This is the visible upper hull of a pool robot, and it closes a chamber under suction. Datum: middle of the machine, y rearward, z up from the tracks' underside. It sits on the lower hull along a seam at z 189, falling 14 degrees forward of y 52, with screws from below at (±140, -92), (±140, 2) and (±70, 175).

A lid 268 mm wide hinges at y 57, z 300 and reaches 213.5 mm forward down a 14 degree slope. Under it a basket 255.4 mm wide, from y -142.6 to 50.3, lifts out. The lid's latch has two legs, at x ±37.3 to ±58.5, whose barbs snap under the front ledge of the lid's seat and reach forward to y -146.3. An 81 mm outlet at (-29, 113) and a 23 mm cord plug at (72, 128) pass through; 6 mm foam rings lie round them at z 233 and z 236. A rear cover screws on at (±102, 76) and (±102, 138) and traps the handle's 10 mm pins at y 94, z 287. Handle and cord clamp, the latter screwed at (45 and 99, 122.5), each pull up with 150 N. Sun, chlorine; 20,000 a year.

Suction and sun set this part: it must let little water in at its openings and keep its looks outdoors. I mould it in ASA with 3 mm walls. The flanks lean inward from the seam, which also gives the mould its draft.

A lap 3 mm deep enters the lower hull all round. A sleeve of 82 mm bore comes down round the outlet, and a 44 mm well round the plug. Both stop 4.3 mm above their foam's seat and squeeze it by 28%, so the hull is shut off from the open rear deck.

The lid lies in a recess with 1.5 mm of room at its foot. A low wall under its hinge closes the lid's open back. The opening is 257 mm wide, just enough for the basket.

Bosses of 8 mm take the cover's and clamp's screws: about 53 N on each of the cover's front two, and up to about 180 N on each of the clamp's two, since the cord pulls 5.5 mm behind them and pries. Saddles carry the handle's pins from below.

The part in build123d (millimetres):

```python
"""Shell."""

import math
from build123d import *

WALL, THIN, FINE = 3, 2.5, 0.6  # FINE: the draft of seats, ribs and deep cores
PILOT = 2.8
BOSS = 8
SLOPE = 14  # lid, rim and seam fall toward the front
SEAM = [(0, -192, 1000), (178, -182, 56), (178, 52, 500), (177, 179, 60), (0, 186, 1500)]
RIM = [(0, -158, 1500), (149, -155, 46), (149, 52, 400), (146, 158, 40), (0, 162, 1500)]
FLOOR = [(0, -188, 1000), (171, -178, 52), (165, 52, 500), (164, 163, 38), (0, 168, 1500)]
SEAM_KNEE, SEAM_Z, FLOOR_Z = 52, 189, 102
CREST_Y, CREST_R, BACK_FALL = 72, 170, 21
TOWERS = [(s * 140, y) for s in (-1, 1) for y in (-92, 2)]
POCKETS, POCKET_Z = [(-70, 175), (70, 175)], 185  # the rear screws from below, and the height of their bosses' ends
TOWER_DROP, LAP = 22, 3
OPENING = (128.5, -143, 52)
HINGE_Y = 57
HINGE_Z = 300
KNUCKLE_R = 4
KNUCKLE_END = 107
LID_FOOT = (134, -213.5, 48)
RIM_W = -16.5
LEDGE_W = -22
LATCH_HALF = 59
LATCH_SLIT = 36.5
LATCH_NOTCH = (-144.6, -136)
DECK_HALF = 118
DECK_SCREWS = [(s * 102, y) for s in (-1, 1) for y in (76, 138)]
PUMP = (-29, 113)
OUTLET_D = 81
CORD_AT = (72, 128)
CORD_HOLE = 27
CLAMP_W = 11
CLAMP_EARS = 27
CLAMP_Z = 271
WELL_D = 44
FOAM_GAP = 4.3
PIVOT = (94, 287)
PIVOT_D = 10
BASKET_R = 42
DUCT_Z0 = 230
SOCKET_Z = 236


def cos(degrees):
    return math.cos(math.radians(degrees))


def tan(degrees):
    return math.tan(math.radians(degrees))


def slope_z(y, w):
    """Height at y of the plane that lies w above the lid's hinge, across the slope."""
    return HINGE_Z + w / cos(SLOPE) + (y - HINGE_Y) * tan(SLOPE)


def seam_z(y):
    return SEAM_Z - max(SEAM_KNEE - y, 0) * tan(SLOPE)


def rim_z(y):
    return min(slope_z(y, RIM_W), slope_z(CREST_Y, RIM_W) - (y - CREST_Y) * tan(BACK_FALL))


SIDE = Plane.YZ  # sketch in (y, z), depth along x
LID_PLANE = Plane(Pos(0, HINGE_Y, HINGE_Z) * Rot(SLOPE, 0, 0))
SLEEVE_Z, WELL_Z = DUCT_Z0 + WALL + FOAM_GAP, SOCKET_Z + FOAM_GAP  # where the shell bears on its two seals


def box(x0, x1, y0, y1, r=0):
    return [(x0, y0, r), (x1, y0, r), (x1, y1, r), (x0, y1, r)]


def centred(half, y0, y1, r=0, back=None):
    back = r if back is None else back
    return [(-half, y0, r), (half, y0, r), (half, y1, back), (-half, y1, back)]


def both_sides(half):
    return half + [(-x, *rest) for x, *rest in reversed(half) if x > 0]


def bends(corners):
    """Each corner's point, the directions into and out of it, and its radius."""
    points = [Vector(*c[:2]) for c in corners]
    for k, (p, c) in enumerate(zip(points, corners)):
        yield p, (p - points[k - 1]).normalized(), (points[(k + 1) % len(points)] - p).normalized(), c[2] if len(c) > 2 else 0


def inset(corners, by):
    way = math.copysign(1, sum(a[0] * b[1] - a[1] * b[0] for a, b in zip(corners, corners[1:] + corners[:1])))
    moved = []
    for p, a, b, r in bends(corners):
        q = p + Vector(-a.Y - b.Y, a.X + b.X) * (way * by / (1 + a.dot(b)))
        moved.append((q.X, q.Y, r and max(r - by * math.copysign(1, way * a.cross(b).Z), 0.3)))
    return moved


def runs(corners, z=0):
    """The outline's lines (start, end) and arcs (start, middle, end) at height z."""
    turns, lift = [], Vector(0, 0, z)
    for p, a, b, r in bends(corners):
        half = math.acos(max(-1, min(1, a.dot(b)))) / 2
        reach = r * math.tan(half)
        points = [p - a * reach, p + (b - a).normalized() * (r / math.cos(half) - r), p + b * reach] if r else [p]
        turns.append([q + lift for q in points])
    found = []
    for here, there in zip(turns, turns[1:] + turns[:1]):
        found += [here] * (len(here) == 3) + [[here[-1], there[0]]] * ((here[-1] - there[0]).length > 1e-6)
    return found


def edge(run):
    return Edge.make_line(*run) if len(run) == 2 else Edge.make_three_point_arc(*run)


def face(corners, z=0):
    return Face(Wire([edge(run) for run in runs(corners, z)]))


def wall_between(a, b):
    """The face between two lines or two arcs: a plane, cylinder or cone where it can be."""
    if len(a) == 2 and (a[1] - a[0]).normalized().cross((b[1] - b[0]).normalized()).length < 1e-9:
        return Face(Wire.make_polygon([a[0], a[1], b[1], b[0]]))
    if len(a) == 3:
        low, high = edge(a), edge(b)
        shift, coaxial = high.arc_center - low.arc_center, all(((p - low.arc_center) / low.radius - (q - high.arc_center) / high.radius).length < 1e-7 for p, q in zip(a, b))
        if coaxial and math.hypot(shift.X, shift.Y) < 1e-6:
            return Face.revolve(Edge.make_line(a[0], b[0]), math.degrees(low.length / low.radius), Axis(low.arc_center, (a[1] - a[0]).cross(a[2] - a[1])))
    return Face.make_surface_from_curves(edge(a), edge(b))


class Lofted(BasePartObject):
    """Straight walls through sections (outline, height)."""

    def __init__(self, *sections, on=Plane.XY, mode=Mode.ADD):
        rings = [runs(*section) for section in sections]
        walls = [wall_between(a, b) for low, high in zip(rings, rings[1:]) for a, b in zip(low, high, strict=True)]
        solid = Solid(Shell([face(*sections[0]), *walls, face(*sections[-1])]))
        super().__init__(solid.transform_shape(on.reverse_transform), mode=mode)


class Drafted(Lofted):
    """An outline at z0, extruded to z1 with draft; it narrows toward z1."""

    def __init__(self, corners, z0, z1, draft=1, on=Plane.XY, mode=Mode.ADD):
        super().__init__((corners, z0), (inset(corners, abs(z1 - z0) * tan(draft)), z1), on=on, mode=mode)


class Slab(BasePartObject):
    """An outline extruded straight from z0 to z1."""

    def __init__(self, corners, z0, z1, on=Plane.XY, mode=Mode.ADD):
        super().__init__(Solid.extrude(face(corners, z0), (0, 0, z1 - z0)).transform_shape(on.reverse_transform), mode=mode)


class Turned(BasePartObject):
    """A profile (radius, height) revolved about z, at one or several places."""

    def __init__(self, profile, at=(0, 0), on=Plane.XY, mode=Mode.ADD):
        solid = Solid.revolve(face(profile).rotate(Axis.X, 90), 360, Axis.Z)
        places = at if isinstance(at, list) else [at]
        super().__init__(Compound([solid.moved(on.location * Pos(*place)) for place in places]), mode=mode)


class Peg(Turned):
    """A boss, pin or hole of diameter d at z0, which narrows toward z1 by its draft."""

    def __init__(self, d, z0, z1, at=(0, 0), draft=0, on=Plane.XY, mode=Mode.ADD):
        super().__init__([(0, z0), (d / 2, z0), (d / 2 - abs(z1 - z0) * tan(draft), z1), (0, z1)], at, on, mode)


class Pilot(Turned):
    """The cored hole of a thread-forming screw, with its lead-in at z0."""

    def __init__(self, z0, z1, at=(0, 0), d=PILOT, on=Plane.XY, mode=Mode.SUBTRACT):
        way = math.copysign(0.5, z1 - z0)
        r = d / 2 + 0.03
        super().__init__([(0, z0), (r + 0.5, z0), (r, z0 + way), (r - abs(z1 - z0) * tan(0.55), z1), (0, z1)], at, on, mode)


CUT = Mode.SUBTRACT
ASIDE = Mode.PRIVATE


def flank(outline, height_of, heights, wall=0, lapped=False):
    """The smooth wall that runs straight from the seam to another outline, as a solid between two heights. lapped: it stands upright at the seam."""
    pairs = []
    for a, b in zip(runs(inset(both_sides(SEAM), wall)), runs(inset(both_sides(outline), wall))):
        steps = max(1, round(edge(a).length / (13 if len(a) == 3 and edge(a).radius < 100 else 22)))
        pairs += [(edge(a) @ (k / steps), edge(b) @ (k / steps)) for k in range(steps)]
    pairs = pairs[len(pairs) // 2:] + pairs[:len(pairs) // 2]
    along = [0]
    for (a, _), (b, _) in zip(pairs, pairs[1:] + pairs[:1]):
        along.append(along[-1] + (b - a).length)
    level = lambda y: SEAM_Z - tan(SLOPE) * (math.hypot(SEAM_KNEE - y, 15) + SEAM_KNEE - y) / 2
    at = lambda a, b, z: a + (b - a) * ((z - level(a.Y)) / (height_of(b.Y) - level(a.Y))) + Vector(0, 0, z)
    sections = [[at(a, b, z) for a, b in pairs] for z in heights]
    if lapped:
        knee = [at(a, b, level(a.Y) + 2) for a, b in pairs]
        sections[:1] = [[p + ((a - b).normalized() * tan(1) - Vector(0, 0, 1)) * (p.Z - heights[0]) for p, (a, b) in zip(knee, pairs)], knee]
    return Solid.make_loft([Wire([Edge.make_spline(points, periodic=True, parameters=along)]) for points in sections], ruled=True)


def under_rim(drop=0):
    profile = [(-260, 60), (260, 60), (260, rim_z(260)), (CREST_Y, rim_z(CREST_Y), CREST_R), (-260, rim_z(-260))]
    return Slab(inset(profile, drop), -260, 260, SIDE, ASIDE)


def under_seam(drop=0):
    return Slab([(-270, -20), (270, -20), (270, SEAM_Z - drop), (SEAM_KNEE, SEAM_Z - drop, 200), (-270, seam_z(-270) - drop)], -270, 270, SIDE, ASIDE)


def shell_form(wall=0):
    crest = lambda y: rim_z(y) - 6 * math.exp(-abs(y - CREST_Y) / 20)
    return flank(RIM, crest, (120, 284), wall / cos(18), wall == WALL) & under_rim(wall)


def lid_recess(wall=0):
    half, front, corner = LID_FOOT
    foot = centred(half + 1.5 + wall, front - 1.5 - wall, -2.5 + wall, corner + 1.5 + wall, 1 + wall)
    mouth = centred(half + 3.5 + wall, front - 3.5 - wall, 2 + wall, corner + 3.5 + wall, 1 + wall)
    return Lofted((inset(foot, wall * tan(10)), LEDGE_W - wall), (mouth, LEDGE_W + 11), on=LID_PLANE, mode=ASIDE)


def basket_way():
    return centred(*OPENING, BASKET_R + 4, 4)


def tower_top(y):
    return round(rim_z(y)) - TOWER_DROP


def clamp_bosses():
    return [(CORD_AT[0] + s * CLAMP_EARS, CORD_AT[1] - CLAMP_W / 2) for s in (-1, 1)]


def tub_form(wall=0):
    return flank(FLOOR, lambda y: FLOOR_Z, (FLOOR_Z + wall, SEAM_Z + 3), wall)


def deck_seat(y):
    """Where the pump cover's screw wells stand on the shell's bosses."""
    return 289 if y < PIVOT[0] else 274


weir = lambda x0, x1, top: Drafted(box(x0, x1, HINGE_Y - 1.5, HINGE_Y + 1.3), 276, top, FINE, mode=ASIDE)
with BuildPart() as shell:
    add(shell_form())
    fillet([e for e in shell.edges() if e.bounding_box().min.Z > 220 and e.geom_type != GeomType.LINE], 2)
    add(under_seam(), mode=CUT)
    add((tub_form(WALL / 2) & under_seam()) - under_seam(LAP))  # laps into the chassis all round
    add(shell_form(WALL), mode=CUT)
    # A sleeve round the duct and a well round the plug shut the hull off from the deck
    under_top = Compound([lid_recess(WALL), *[Peg(BOSS, tower_top(y), 290, (x, y), -FINE, mode=ASIDE) for x, y in TOWERS], Peg(BOSS, CLAMP_Z - 13.5, 290, clamp_bosses(), -FINE, mode=ASIDE),
                          Peg(OUTLET_D + 5.5, SLEEVE_Z, 290, PUMP, -FINE, mode=ASIDE), Peg(WELL_D + 2 * THIN, WELL_Z, 290, CORD_AT, -FINE, mode=ASIDE)]).solids()
    on_top = [Peg(BOSS, deck_seat(y), 250, (x, y), -1, mode=ASIDE) for x, y in DECK_SCREWS] + [Peg(BOSS, CLAMP_Z, 260, at, -1, mode=ASIDE) for at in clamp_bosses()]
    on_top += [Drafted(box(s * (DECK_HALF - 3), s * DECK_HALF, PIVOT[0] - 4.8, PIVOT[0] + 4.8), PIVOT[1] - PIVOT_D / 2 - 0.2, 270, -FINE, mode=ASIDE) for s in (-1, 1)]  # saddles under the handle's pins
    add([solid & under_rim(1.5) for solid in under_top] + [solid - under_rim(2) for solid in on_top])
    add([Peg(BOSS - 1, POCKET_Z, 225, at, -FINE, mode=ASIDE) & shell_form(WALL / 2) for at in POCKETS])
    add([lid_recess(), Drafted(basket_way(), 220, 300, -FINE, mode=ASIDE)], mode=CUT)
    add(weir(-DECK_HALF - 5.8, DECK_HALF + 5.8, HINGE_Z - KNUCKLE_R - 0.3))  # closes the lid's open back, under its hinge
    add([weir(s * (KNUCKLE_END + 0.3), s * (DECK_HALF + 5.8), HINGE_Z - THIN) for s in (-1, 1)])
    add([*[Slab(box(s * (LATCH_SLIT - 1), s * (LATCH_HALF + 1), *LATCH_NOTCH), 215, 232, mode=ASIDE) for s in (-1, 1)],  # notches for the latch's legs
         Peg(4, 215, 240, [(s * 85, -152) for s in (-1, 1)], mode=ASIDE),  # air vents in the front rim
         Peg(OUTLET_D + 1, SLEEVE_Z, 290, PUMP, -FINE, mode=ASIDE), Peg(WELL_D, WELL_Z + THIN, 290, CORD_AT, -FINE, mode=ASIDE), Peg(CORD_HOLE, WELL_Z, WELL_Z + THIN, CORD_AT, mode=ASIDE),
         *[Pilot(tower_top(y), rim_z(y) - WALL - 0.3, (x, y), mode=ASIDE) for x, y in TOWERS], Pilot(POCKET_Z, POCKET_Z + 17, POCKETS, mode=ASIDE),
         *[Pilot(deck_seat(y), deck_seat(y) - 11.5, (x, y), mode=ASIDE) for x, y in DECK_SCREWS], Pilot(CLAMP_Z, CLAMP_Z - 11, clamp_bosses(), mode=ASIDE)], mode=CUT)

result = shell.part
```
